The nose camera of a toy quadcopter needs a neat surround that hides its barrel and keeps knocks off the lens. Distances run forward from the front face of the camera head, on the lens axis.

- Camera barrel: 4.55 mm across, 2.6 mm long.
- Lens on its end: 1.9 mm across, standing out a further 0.55 mm. The view must stay open.
- A ring in the body, in two halves that close round this part, ends at 2.9 mm. Its bore is 6.6 mm, widened to 7.3 mm for the first 0.75 mm.
- It must stay in place if a child pulls at it.
- 200,000 a year.

Black ABS, injection moulded, gives a crisp small cap. It pushes on to the barrel with a 4.5 mm bore, 0.05 mm tight, so the camera carries it during assembly; a lead-in helps it start.

Press fit alone wouldn't resist pulling. A flange, 7 mm across and 0.6 mm thick, therefore lies in the wider part of the body's ring, and the 6.6 mm bore in front of it holds it by 0.2 mm all round.

The outside is 6.3 mm and drafted by 1°, which leaves 0.15 mm or more to the ring. At 3.5 mm long it ends 0.35 mm beyond the lens, so a flat surface touches the bezel first. The opening flares from 2.1 to 2.7 mm to keep the view free. Eight small notches run round the front edge. The gate sits on the flange, out of sight.

The model, in CadQuery:

```python
"""Bezel."""

import math
import cadquery as cq

DRAFT = 1
BARREL_D = 4.55
LENS_D = 1.9
BEZEL_D, BEZEL_L, BEZEL_FACE, APERTURE_D = 6.3, 3.5, 0.9, 2.7
NOTCHES, NOTCH_R, NOTCH_DEEP = 8, 0.55, 0.7
BEZEL_GRIP = 0.05
FLANGE_D = 7
FLANGE_T = 0.6


def tan(degrees):
    return math.tan(math.radians(degrees))


bore = (BARREL_D - BEZEL_GRIP) / 2
bezel = (
    cq.Workplane("XZ")
    .polyline([
        (bore + 0.2, 0),
        (FLANGE_D / 2, 0),  # trapped behind the shells' ring
        (FLANGE_D / 2, FLANGE_T),
        (BEZEL_D / 2 - FLANGE_T * tan(DRAFT), FLANGE_T),
        (BEZEL_D / 2 - BEZEL_L * tan(DRAFT), BEZEL_L),
        (APERTURE_D / 2, BEZEL_L),
        (LENS_D / 2 + 0.1, BEZEL_L - BEZEL_FACE),
        (bore, BEZEL_L - BEZEL_FACE),
        (bore, 0.3),
    ])
    .close()
    .revolve(360, (0, 0), (0, 1))
)
notches = (
    cq.Workplane("XY")
    .workplane(offset=BEZEL_L)
    .polarArray(BEZEL_D / 2 + 0.15, 180 / NOTCHES, 360, NOTCHES)
    .circle(NOTCH_R)
    .extrude(-NOTCH_DEEP)
)

result = bezel.cut(notches)
```
